Inside a robot's shoulder joint, a reducer's input shaft needs a seat for its far bearing, and the wall behind it needs closing so that grease stays in. One part does both.
- Datum: the wall's face toward the reducer, z = 0, on the shaft's axis; z points to the reducer.
- Opening in the wall: Ø66 H7, 14.5 deep, with a 0.5 lead-in.
- Bearing: 10 bore, 22 outside, 6 wide, from z = 7.5 to 13.5. The shaft ends flush with it, at z = 7.5. Its outer ring must slide, and a wave washer behind it works at 1.2 high with 60 N.
- The reducer's thin diaphragm lies at z = 2.5 and must not be touched; its cup is open to Ø61 in the middle. Beyond the Ø12 shaft itself, rotating parts begin at z = 17.5.
- Bearing load 43 N, shaft speed 3,330 rpm.
- 300 pieces a year.

Everything here is round and on one axis, so I turn it from 6061 bar and anodise it. The plug is Ø66.04, a 0.04 mm press in the opening, and 5.5 mm long. A groove 1.5 mm wide, Ø64.4 at its root, takes a 1 mm O-ring, because a press fit alone won't hold grease for years.

A flange of Ø69.6 sets the depth. It is only 1.5 mm thick, which keeps it 1 mm off the diaphragm. From there a Ø30 hub rises through the open cup to z = 14, short of the rotating parts.

The bearing seat is 22 H7, so the ring can slide, and 7.7 mm deep: 1.2 for the washer, 6 for the bearing and 0.5 for the lead-in. Behind the seat the piece stays solid. At 43 N strength decides nothing, and boring it out would only add work.

The part in CadQuery (millimetres):

```python
"""J2 tail cover. z = 0 is the face of the reducer's circular spline; the wall's face, the brief's datum, lies at z = -33. z points the same way in both."""

import cadquery as cq

LEAD_IN = 0.5  # chamfer of bores and spigots
TIGHT = 0.02

GEAR_LENGTH = 33

# The input shaft's far bearing. Its outer ring slides in its seat, with a wave washer in the gap behind it.
TAIL_SEAT, TAIL_WIDE = 22, 6
TAIL_AT, TAIL_GAP = -25.5, 1.2

BARREL_WAY = 66
TAIL_PLUG, TAIL_FLANGE, TAIL_BOSS = 5.5, (69.6, 1.5), 30


def tail_cover():
    """Pressed into the wall behind the reducer, whose face lies at z = -GEAR_LENGTH. Its flange stays 1 clear of the diaphragm."""
    floor, ring = -GEAR_LENGTH, -GEAR_LENGTH - TAIL_PLUG / 2
    top = TAIL_AT + TAIL_WIDE + LEAD_IN

    plug = (
        cq.Workplane("XY", origin=(0, 0, floor - TAIL_PLUG))
        .circle(BARREL_WAY / 2 + TIGHT)
        .extrude(TAIL_PLUG)
        .faces("<Z")
        .edges()
        .chamfer(LEAD_IN)
    )
    flange = cq.Workplane("XY", origin=(0, 0, floor)).circle(TAIL_FLANGE[0] / 2).extrude(TAIL_FLANGE[1])
    boss = cq.Workplane("XY", origin=(0, 0, floor)).circle(TAIL_BOSS / 2).extrude(top - floor)
    groove = (
        cq.Workplane("XY", origin=(0, 0, ring - 0.75))
        .circle((BARREL_WAY + 1) / 2)
        .circle((BARREL_WAY - 1.6) / 2)
        .extrude(1.5)
    )

    return (
        plug.union(flange)
        .union(boss)
        .cut(groove)
        # bearing seat
        .faces(">Z")
        .workplane(origin=(0, 0, top))
        .circle(TAIL_SEAT / 2)
        .cutBlind(-(top - TAIL_AT + TAIL_GAP))
        # lead-in of the seat and chamfer of the boss
        .faces(">Z")
        .edges()
        .chamfer(LEAD_IN)
    )


result = tail_cover()
```
